- Thumb pad of a pipette's button, and the yellow mark that tells users which tips fit.
- Sits on the button's neck. From the button's Ø14.7 shoulder upwards, the neck is Ø11.6 to 1.3 mm, Ø12.4 from 1.3 to 1.9, then tapers to a flat top, Ø11.6, at 3.0 mm.
- Goes down with the button into a Ø15.4 hole in the cover.
- Thumb force 27 N in use, hundreds of times a shift; 70 N in a fumble.
- Other colours will be fitted for sister volumes, by hand, without glue.
- Ethanol wipes and steam at 121 °C.
- 20,000 a year.

A separate yellow moulding in PP lets one button serve every volume. PP also stretches enough for a plain snap and stands the steam.

The thumb's force must not hang on that snap. The cap's inside floor is 3.0 mm up and rests on the neck's flat top, so 70 N goes straight into the button. The snap only keeps the cap from lifting off: a round bead, Ø11.8, passes the neck's Ø12.4 band and closes below it. That stretches the bead about 5%, and the same stretch lets the cap strip off a plain core, with no moving parts in the mould. For that the bead's upper face slopes at 45°, from Ø11.8 at 0.8 mm up to Ø12.4 at 1.1 mm. On a square face the core's step would catch on its full 0.3 mm and tear the bead rather than spread it. The slope still closes below the neck's band, which starts at 1.3 mm. The neck's taper and a flare at the cap's mouth lead it on.

Outside it is Ø14.6, which clears the cover's hole by 0.4 mm all round. The wall is 1.1 mm and the slightly domed top 1.6 mm at its middle, with a 1.2 mm round at the edge for the thumb.

The part in OpenSCAD (millimetres):

```openscad
// Colour cap.

$fn = 96;

CAP_R = 7.3;
CAP_H = 4.6;
NECK_R = 6.2;
NECK_H = 3;
BEAD = 0.3;

eps = 0.01;

edge = [CAP_R - 0.1, CAP_H - 0.45];

// The domed top is level at the axis and runs down to the edge
dome_drop = CAP_H - edge[1];
dome_r = (edge[0] * edge[0] + dome_drop * dome_drop) / (2 * dome_drop);
dome_angle = asin(edge[0] / dome_r);
dome_steps = 24;

module round_corners(r) {
    offset(r = r) offset(delta = -r) children();
}

// Right half of the outside, with the wall's taper carried on below z = 0
// so that only the top edge is rounded
module outside() {
    intersection() {
        round_corners(1.2)
            polygon(concat(
                [[-CAP_R - 0.1, -edge[1]], [CAP_R + 0.1, -edge[1]]],
                [for (i = [dome_steps : -1 : -dome_steps])
                    let (a = dome_angle * i / dome_steps)
                    [dome_r * sin(a), CAP_H - dome_r + dome_r * cos(a)]]
            ));
        square([CAP_R + 1, CAP_H + 1]);
    }
}

// Room for the neck above the bead
module neck() {
    intersection() {
        round_corners(0.5)
            polygon([
                [-NECK_R - 0.02, 2.2 - NECK_H],
                [NECK_R + 0.02, 2.2 - NECK_H],
                [NECK_R - 0.02, NECK_H],
                [-NECK_R + 0.02, NECK_H]
            ]);
        // The bead's upper face slopes at 45 degrees, so that the core's step spreads it
        polygon([
            [-1, 1.1 - BEAD],
            [NECK_R - BEAD, 1.1 - BEAD],
            [CAP_R, 1.1 + CAP_R - NECK_R],
            [CAP_R, NECK_H + 1],
            [-1, NECK_H + 1]
        ]);
    }
}

// Opening through the bead, with its lead-in
module mouth() {
    polygon([
        [-1, -eps],
        [NECK_R + 0.05 + eps / 2, -eps],
        [NECK_R - BEAD, 0.7],
        [NECK_R - BEAD, 1.1 + eps],
        [-1, 1.1 + eps]
    ]);
}

module cap() {
    rotate_extrude()
        difference() {
            outside();
            neck();
            mouth();
        }
}

cap();
```
